- Guide a stainless shaft of 39.8 mm in a subsea brush tool, and take its end thrust. Two are used, facing opposite ways.
- Datum: the thrust face, on which a shaft collar 54 mm across runs.
- A housing face lies 3 mm behind it, at the bottom of a recess 55 mm across for one bush and 56 mm for the other; the housing bore is 46 mm, with room for 40 mm of length.
- Load: up to 2.7 kN sideways while the tool finds its hole, and about 100 N of thrust.
- Speed: up to 120 rpm, for ten minutes at a time.
- No grease and no seal. Seawater and fine silt get in and must get out again.
- 40 a year.

With no grease, the shaft needs a softer partner that will not gall against stainless and can run wet. Phosphor bronze does that, and it turns easily from cored bar, with seat and bore in one chucking.

A length of 25 mm gives 2,700 / (40 x 25) = 2.7 MPa on the full projected area. The outside is 46.08 mm, a 0.08 mm press fit. Pressing closes the 40 mm bore by about that much, which leaves roughly 0.12 mm of running play.

The flange is 54 mm across, to match the collar, and 3 mm thick. Four flutes, 1.2 mm deep, run the whole length of the bore and on across the thrust face to its edge. Water can therefore pass right through and carry silt out. Under the flutes 1.8 mm of wall remains.

CAD program (FreeCAD, mm):

```python
"""Bush. Origin on the thrust face."""

import FreeCAD as App
import Part
from FreeCAD import Vector

EDGE = 0.5  # broken edge
LEAD = 1  # lead-in
BUSH_BORE = 40
BUSH_SEAT_D = 46
BUSH_D = BUSH_SEAT_D + 0.08  # press fit; the thrust collars also trap the flanges
BUSH_L = 25
FLANGE_D = 54  # also of the shaft's thrust collars
FLANGE_T = 3
FLUTES = 4  # along the bore and across the thrust face
FLUTE_W = 8
FLUTE_DEPTH = 1.2
FLUTE_R = BUSH_BORE / 2 + FLUTE_DEPTH - FLUTE_W / 2

# Half the section, to be revolved about Z
half = [
    (BUSH_BORE / 2 + LEAD, 0),
    (FLANGE_D / 2 - EDGE, 0),
    (FLANGE_D / 2, EDGE),
    (FLANGE_D / 2, FLANGE_T),
    (BUSH_D / 2, FLANGE_T),
    (BUSH_D / 2, BUSH_L - LEAD),
    (BUSH_D / 2 - LEAD, BUSH_L),
    (BUSH_BORE / 2 + EDGE, BUSH_L),
    (BUSH_BORE / 2, BUSH_L - EDGE),
    (BUSH_BORE / 2, LEAD),
]
outline = Part.makePolygon([Vector(r, 0, z) for r, z in half + half[:1]])
bush = Part.Face(outline).revolve(Vector(0, 0, 0), Vector(0, 0, 1), 360)

bore_flute = Part.makeCylinder(FLUTE_W / 2, BUSH_L, Vector(FLUTE_R, 0, 0))
face_flute = Part.makeBox(FLANGE_D / 2, FLUTE_W, FLUTE_DEPTH, Vector(FLUTE_R, -FLUTE_W / 2, 0))
for i in range(FLUTES):
    turn = App.Placement(Vector(0, 0, 0), App.Rotation(Vector(0, 0, 1), i * 360 / FLUTES))
    bush = bush.cut(bore_flute.transformed(turn.toMatrix()))
    bush = bush.cut(face_flute.transformed(turn.toMatrix()))

result = bush
Part.show(result)
```
